Design the right-hand outer skin of a floor-standing wafer developer. It closes the frame's side and carries the mains switch. Positions are from the cabinet's front face and the floor.

The frame's side runs from 0 to 750 and from 90 to 932 high. Its 50 mm posts stand at 0–50, 510–560 and 700–750. Between the first two, from 120 to 902 high, a removable service panel of 456 × 778 lies flush with the skin.

At (621, 531) an air grille 122 mm square takes four M4 screws on a 105 mm square and needs a 114 mm air opening. At (630, 800) the switch has a 6 mm shaft and four M4 screws on a 36 mm square; its plate outside is 48 mm square.

The only load is a hand turning the switch. Thirty a year, in a cleanroom.

The frame carries the load, so the skin only has to stay flat and hold a switch and a grille. I use 1.5 mm DC01, laser cut in one piece, 750 × 842 mm, with no folds. One piece leaves no seams between the strips round the service opening.

That opening is 460 × 782 mm. Its edges line up with the posts and rails, and the panel gets a 2 mm gap all round. The corners have a 2 mm radius.

The grille gets its 114 mm hole and four 4.5 mm screw holes. The switch shaft gets a 10 mm hole, 2 mm clear all round, so the four screws alone locate the switch and the shaft cannot rub. The switch's plate hides that hole.

The skin is stitched to posts and rails and powder coated with the cabinet.

CAD program (build123d, mm):

```python
"""Switch skin. The right side's skin carries the main switch."""

from build123d import *

SIDES = (-1, 1)
CLEAR = {3: 3.4, 4: 4.5, 5: 5.5, 6: 6.6}  # clearance holes
SHEET = 1.5
DEPTH = 750
BASE_Z, DECK_Z = (90, 95), (932, 935)
POST = 50
SILL_H, RAIL_H = 25, 30
POST_Y = (25, 535, 725)
SILL_TOP, RAIL_UNDER = BASE_Z[1] + SILL_H, DECK_Z[0] - RAIL_H
BAY, BAY_MID = POST_Y[1] - POST_Y[0] - POST, (POST_Y[0] + POST_Y[1]) / 2
REAR_BAY_MID = (POST_Y[1] + POST_Y[2]) / 2
VENT_Y = 621
VENT_Z = 531
FAN_PITCH = 105
FAN_HOLE = 114
ISOLATOR_AT = (REAR_BAY_MID, 800)  # from the cabinet's front face, and over the floor
ISOLATOR_SCREWS = 36
ISOLATOR_SHAFT = 6
CUT = Mode.SUBTRACT


def corners(along, across, at=(0, 0)):
    """Four places on a rectangle, or two if one side is 0."""
    return sorted({(at[0] + a * along / 2, at[1] + b * across / 2) for a in SIDES for b in SIDES})


def mid(pair):
    return (pair[0] + pair[1]) / 2


def rod(d, z0, z1, mode=Mode.ADD):
    with Locations((0, 0, (z0 + z1) / 2)):
        Cylinder(d / 2, abs(z1 - z0), mode=mode)


def holes(places, d, z0, z1):
    with Locations(*places):
        rod(d, z0, z1, CUT)


def slab(w, h, z0, z1, r=0, mode=Mode.ADD):
    with BuildSketch(Plane.XY.offset(z0), mode=Mode.PRIVATE) as outline:
        RectangleRounded(w, h, r) if r else Rectangle(w, h)
    add(Solid.extrude(outline.sketch.face(), (0, 0, z1 - z0)), mode=mode)


def side_skin():
    """Drawn flat: x is the cabinet's depth, y its height over the floor. The call below lowers it all by 90, so the finished skin's lower edge lies on y = 0."""
    with Locations((DEPTH / 2, mid((BASE_Z[0], DECK_Z[0])))):
        slab(DEPTH, DECK_Z[0] - BASE_Z[0], 0, SHEET)
    with Locations((BAY_MID, mid((SILL_TOP, RAIL_UNDER)))):
        slab(BAY, RAIL_UNDER - SILL_TOP, 0, SHEET, 2, CUT)
    with Locations((VENT_Y, VENT_Z)):
        rod(FAN_HOLE, 0, SHEET, CUT)
        holes(corners(FAN_PITCH, FAN_PITCH), CLEAR[4], 0, SHEET)


with BuildPart() as skin, Locations((0, -BASE_Z[0])):
    side_skin()
    holes([ISOLATOR_AT], ISOLATOR_SHAFT + 4, 0, SHEET)
    holes(corners(ISOLATOR_SCREWS, ISOLATOR_SCREWS, ISOLATOR_AT), CLEAR[4], 0, SHEET)

result = skin.part
```
